- Inside a small rotary encoder, this piece keeps two bearings in their seat and carries the circuit board.
- Datum: the shaft's axis and the rear bearing's back face.
- Bearing: 13 mm outside; its outer ring begins at 8.6 mm. Only that ring may be touched.
- The shaft ends 2 mm behind the datum, with a magnet in its end. A circlip 11.1 mm across turns with it.
- Cavity: 15 mm wide, round-ended about x = 0 and x = 19, open to the back for 11.5 mm.
- An M2 x 16 screw comes from the bearing side at x = 15, y = 4.5, and reaches 4 mm past the datum.
- The 1 mm board lies behind, its front 2.5 mm from the magnet. M2 x 5 screws hold it at (22.5, 0) and (8.5, 4.3).
- 25 a year.

The piece sets one distance that matters: magnet to board. The shaft stands 2 mm out of the bearing and the board must be 2.5 mm further back, so the retainer is 4.5 mm thick.

It's milled from acetal plate. That insulates the board's underside and takes M2 threads well enough for screws that are seldom undone. Printing would also do at 25 a year, but milled faces hold the thickness better.

The outline follows the cavity with 0.1 mm of play all round, which places the board over the shaft without pins. A 12 mm hole lets the circlip turn with about 0.45 mm to spare, and still covers the outer 0.5 mm of the bearing's outer ring. The wall beside the hole is 1.4 mm.

All three M2 threads go right through. The retainer's own screw and the board's screws each fill 4 mm of thread.

CAD program (FreeCAD, mm):

```python
"""Bearing retainer. The board lies on z = 0; the bearing's back face, the datum, is at z = 4.5."""

import FreeCAD as App
import Part
from FreeCAD import Vector

FINE_SCREW = 2
CAVITY_W = 15
CAVITY_L = 19
RETAINER_T, RETAINER_BORE, RETAINER_PLAY = 4.5, 12, 0.2
RETAINER_SCREW = (15, 4.5)
BOARD_SCREWS = [(22.5, 0), (8.5, 4.3)]


def cavity_outline(width):
    r = width / 2
    outline = [
        Part.LineSegment(Vector(0, -r, 0), Vector(CAVITY_L, -r, 0)),
        Part.Arc(Vector(CAVITY_L, -r, 0), Vector(CAVITY_L + r, 0, 0), Vector(CAVITY_L, r, 0)),
        Part.LineSegment(Vector(CAVITY_L, r, 0), Vector(0, r, 0)),
        Part.Arc(Vector(0, r, 0), Vector(-r, 0, 0), Vector(0, -r, 0)),
    ]
    return Part.Face(Part.Wire([edge.toShape() for edge in outline]))


retainer = cavity_outline(CAVITY_W - RETAINER_PLAY).extrude(Vector(0, 0, RETAINER_T))
retainer = retainer.cut(Part.makeCylinder(RETAINER_BORE / 2, RETAINER_T))
for x, y in [RETAINER_SCREW, *BOARD_SCREWS]:
    retainer = retainer.cut(Part.makeCylinder(FINE_SCREW / 2, RETAINER_T, Vector(x, y, 0)))

result = retainer
Part.show(result)
```
